Close and adjust a rod joint on a palletizing robot; there are four per machine, 1,200 a year.

The joint is a steel eye, 62 mm across, with a 40 mm bore. Datum is its open face. The outer ring of a taper roller bearing lies 4 mm down in the bore. A shim of 28 x 40 mm, nominally 0.5 thick and picked to remove play, goes on that ring, and your part must hold it down. The bearing pushes outward with up to 1.5 kN. In the middle, a clamping disc 22 mm across turns relative to the eye and comes to 0.75 mm below the datum. The eye has six M3 threads on Ø52. Grease must stay in and hose water out. Other links pass close by, so nothing should stick out far.

The cap is a 4 mm disc with a spigot. The spigot reaches 3.5 mm into the bore and meets the 0.5 mm shim, so choosing the shim sets the bearings while the disc still seats on the eye. It is 39.96 mm outside, to centre in the bore, and 33 mm inside. That leaves 5.5 mm all round the turning disc.

The bearing's 1.5 kN is shared by six M3 screws: 250 N each, or 50 MPa. They are countersunk, so the outside is flat and passing links have nothing to catch. The disc is 62 mm across like the eye, with a 1 mm chamfer on its outer edge.

The load is low enough for aluminium 6061, which cuts fast and saves weight on a moving rod. The cap is turned from bar, spigot first, then drilled, countersunk and painted on its outside only. The spigot and the disc's underside stay bare, as the spigot has just 0.02 mm of play a side, less than a coat of paint.

The disc meets the eye metal on metal, which alone would let grease seep out and hose water in. So the cap is fitted with liquid flange sealant. Once the shim is chosen, both faces are wiped free of grease and a 1 mm bead is laid all round the disc's underside between the spigot and the screw holes, where it also stops water that creeps in past the screws. It squeezes out as the disc seats, so the bearings' setting stays. A cap that is taken off later is cleaned and gets a fresh bead.

The part in CadQuery (millimetres):

```python
"""Eye cap."""

import cadquery as cq

PILOT_PLAY = 0.04  # comes off each spigot
EYE_R = 31
CAP_T = 4
SHIM_T = 0.5  # under each cap; picked from 0.1 to 1 so that the taper roller bearings run without play
SINK = {3: 6.72, 4: 8.96, 6: 13.44}  # ISO 10642

# The disc's underside is fitted with a 1 mm bead of liquid flange sealant, between the spigot and the screw holes
disc = cq.Workplane("XY").circle(EYE_R).extrude(CAP_T).faces(">Z").edges().chamfer(1)

spigot = (
    cq.Workplane("XY")
    .circle(20 - PILOT_PLAY / 2)
    .circle(16.5)
    .extrude(SHIM_T - 4)
    .faces("<Z")
    .edges(cq.selectors.RadiusNthSelector(-1))
    .chamfer(0.5)
)

cap = (
    disc.union(spigot)
    .faces(">Z")
    .workplane(origin=(0, 0, CAP_T))
    .polarArray(52 / 2, 30, 360, 6)
    .cskHole(3.4, SINK[3], 90)
)

result = cap
```
